A robot's battery must slide out rearward while the robot stands. This part carries and guides it.

Datum: the battery's centre in plan, and the top of the steel bracket below.
- Battery: 210 wide, 155 long, 105 high, 5.8 kg.
- Bracket top: 140 wide over its bends, 84 long, centred 30 mm behind the datum, with four M3 threads at ±52 across and ±32 along from its own centre.
- Four nuts, 8.7 diameter, stand 2 mm above the bracket, at ±23 across and 17 and 63 mm behind the datum.
- A fixed strap crosses over the battery; its legs' inner faces are 109.5 mm to each side.
- A foam pad, 4 mm when squeezed, lies ahead of the battery.
- A removable bar closes the rear. It lies in the plane of the battery's rear face, with M4 screws at ±86 across, 12 mm below the bracket's top.
- Braking at 2 m/s².
- 1,500 a year.

Everything here can be folded from one sheet, so the tray is 3 mm mild steel, laser-cut, bent and zinc plated, with no tooling.

- Two sides, 20 mm high, guide the battery with 0.5 mm of play each. Their outer faces are 108.5 mm from the middle, 1 mm inside the strap.
- A front lip, 150 wide and 38 high, takes the pad. Braking presses on it with only 5.8 × 2 = 12 N.
- The rear is open. Two ears bend down there, tapped M4, so the closing bar screws on below the battery's path. In 3 mm of steel the thread has four turns.
- The floor has 11 mm holes round the nuts. They stand 2 mm high in a 3 mm floor, so the battery slides over them.
- Four countersunk M3 holes keep the fixing screws flush for the same reason.

The battery's centre lies 12 mm inside the bracket's front edge, so its weight does not tip the tray.

The model, in CadQuery:

```python
"""Battery tray. Open at the rear: with the closing bar (the keeper) off, the battery slides out. Its origin lies 120 mm ahead of the battery's centre, level with the bracket's top; y points ahead and z up."""

import cadquery as cq

CLEAR = {3: 3.4, 4: 4.5, 5: 5.5, 6: 6.6}
DECK_T = 3
CASTOR_Y = 160
CASTOR_HOLES = 46
HAT_Y = 150
HAT_W = 84
HAT_SPAN = 134
BATTERY = (210, 155, 105)
BATTERY_Y = -120
PAD_T = 6
PAD_SQUEEZE = 2
TRAY_HALF, TRAY_BACK, TRAY_FRONT = BATTERY[0] / 2 + 0.5, BATTERY_Y - BATTERY[1] / 2, BATTERY_Y + BATTERY[1] / 2 + PAD_T - PAD_SQUEEZE
TRAY_SIDE = 20
TRAY_LIP = (150, 38)
KEEPER_X, KEEPER_DROP, KEEPER_W = 86, 12, 20
BOARD_HOLES = (104, 64)

(lip_w, lip_h), floor = TRAY_LIP, (2 * TRAY_HALF - 12, BATTERY[1] - 20)
side, front = TRAY_HALF + DECK_T, TRAY_FRONT + DECK_T
bend = 2 * DECK_T  # outer bend radius; the inner radius is DECK_T

# floor and sides
part = (
    cq.Workplane("XY", origin=(0, BATTERY_Y, 0))
    .box(2 * side, floor[1], TRAY_SIDE, centered=(True, True, False))
    .edges("|Y and <Z")
    .fillet(bend)
)
inside = (
    cq.Workplane("XY", origin=(0, BATTERY_Y, DECK_T))
    .box(2 * TRAY_HALF, floor[1], TRAY_SIDE, centered=(True, True, False))
    .edges("|Y and <Z")
    .fillet(DECK_T)
)
pad = (
    cq.Workplane("XY", origin=(0, -HAT_Y, 0))
    .box(HAT_SPAN - 4, HAT_W + 4, DECK_T, centered=(True, True, False))
    .edges("|Z")
    .fillet(4)
)
part = part.cut(inside).union(pad)

# front lip
lip = (
    cq.Workplane("YZ")
    .moveTo(BATTERY_Y, 0)
    .lineTo(front - bend, 0)
    .tangentArcPoint((front, bend), relative=False)
    .lineTo(front, lip_h)
    .lineTo(front - DECK_T, lip_h)
    .lineTo(front - DECK_T, bend)
    .tangentArcPoint((front - bend, DECK_T), relative=False)
    .lineTo(BATTERY_Y, DECK_T)
    .close()
    .extrude(lip_w / 2, both=True)
)
part = part.union(lip)

for x in (-KEEPER_X, KEEPER_X):  # ears for the closing bar
    ear = (
        cq.Workplane("YZ", origin=(x, 0, 0))
        .moveTo(TRAY_BACK + DECK_T, -KEEPER_DROP - 8)
        .lineTo(TRAY_BACK + DECK_T, -DECK_T)
        .tangentArcPoint((TRAY_BACK + bend, 0), relative=False)
        .lineTo(BATTERY_Y, 0)
        .lineTo(BATTERY_Y, DECK_T)
        .lineTo(TRAY_BACK + bend, DECK_T)
        .tangentArcPoint((TRAY_BACK, -DECK_T), relative=False)
        .lineTo(TRAY_BACK, -KEEPER_DROP - 8)
        .close()
        .extrude(KEEPER_W / 2, both=True)
    )
    screw = cq.Workplane("XZ", origin=(x, TRAY_BACK, -KEEPER_DROP)).circle(4 / 2).extrude(-DECK_T)
    part = part.union(ear).cut(screw)

# room for the nuts on the bracket
nuts = (
    cq.Workplane("XY", origin=(0, -CASTOR_Y, 0))
    .rarray(CASTOR_HOLES, CASTOR_HOLES, 2, 2)
    .circle(11 / 2)
    .extrude(DECK_T)
)
part = part.cut(nuts)

# seats and clearance holes of ISO 10642 M3 screws
result = (
    part.copyWorkplane(cq.Workplane("XY", origin=(0, -HAT_Y, DECK_T)))
    .rarray(*BOARD_HOLES, 2, 2)
    .cskHole(CLEAR[3], 2.24 * 3, 90)
)
```
